- Pushes a cuvette against one wall of its pocket, so that it stands in the same place at each reading.
- Datum: the pocket's middle at the holder's top face. The cuvette is 12.5 square, and its near face stands at x = 6.1 once seated. The pocket's floor is 35 down.
- On this side the pocket has a channel, 7.6 wide, that reaches out to x = 10.3.
- A 2.2 tapping screw, with a head of 4.2, goes into the top face at x = 14.5.
- The light crosses the cuvette at right angles to x.
- Push with at least 1 N; putting in or pulling out must take under 3 N. Cuvettes come straight down from above and must not catch on the way out.
- Rinsed with water and ethanol.
- Seven per instrument, 14,000 a year.

At 14,000 a year a progressive die pays, so this is a stamped leaf of stainless spring steel, which also stands rinsing. It is 0.4 thick and 7 wide, with 0.3 of play each side in the channel.

It lies flat under its screw, turns down into the channel and slopes inward to a rounded crest 15.5 down. The slope leads the cuvette in. Below the crest the tail turns away again, so nothing catches on the way out.

The crest is drawn 0.6 into the cuvette's place, and the die bends the leaf 1.5° further, which adds 0.4. A cuvette presses the leaf's flat part down on the holder's top face, so the leaf gives only in its 15.5 drop and in the 2.0 between the channel's edge and the bend: 4.2 N/mm. The push is then 1.0 × 4.2 = 4.2 N, and friction of 0.25 on two faces makes the drag 2.1 N. On the way in, the cuvette's edge must also wedge the leaf aside. With about 7° of slope left near the crest and 14° for friction, that takes up to 4.2 × (tan 21° + 0.25) = 2.7 N, still under 3. The stress at the bend is 4.2 × 15.5/0.187 = 348 MPa, far below what spring steel bears.

The bends have an inside radius of 2.4, six thicknesses, so hard strip doesn't crack.

The part in build123d (millimetres):

```python
"""Cell spring."""

from build123d import *

DRAFT = 1
LEAF, LEAF_W, LEAF_R, LEAF_SCREW = 0.4, 7, 2.4, 14.5
LEAF_PATH = [(19, LEAF / 2), (8.3, LEAF / 2), (5.6, -15.5), (7.6, -20)]


def disc(d, x=0, y=0):
    return Face(Wire.make_circle(d / 2, Plane((x, y, 0))))


def drafted(face, z0, z1, draft=DRAFT):
    """The outline drawn from level z0 to z1, narrowing on the way by the draft."""
    solid = Solid.extrude(face.face().moved(Pos(0, 0, z0)), (0, 0, z1 - z0))
    sides = [f for f in solid.faces() if abs(f.normal_at().Z) < 0.5]
    return solid.draft(sides, Plane((0, 0, z0), z_dir=(0, 0, z1 - z0)), draft) if draft else solid


def pocket(face, z0, z1, draft=0):
    add(drafted(face, z0, z1, draft), mode=Mode.SUBTRACT)


def across(face, y0=-260, y1=260):
    """An outline in x and z, drawn along y."""
    return Solid.extrude(face.face().moved(Pos(0, y0) * Plane.XZ.location), (0, y1 - y0, 0))


def strip(path, y0, y1, thickness=1, radius=1):
    """Sheet bent along a path in x and z."""
    with BuildSketch() as section:
        with BuildLine():
            FilletPolyline(*path, radius=radius + thickness / 2)
        trace(line_width=thickness)
    return across(section.sketch, y0, y1)


with BuildPart() as p:
    add(strip(LEAF_PATH, -LEAF_W / 2, LEAF_W / 2, LEAF, LEAF_R))
    pocket(disc(2.4, LEAF_SCREW), 0, LEAF)

result = p.part
```
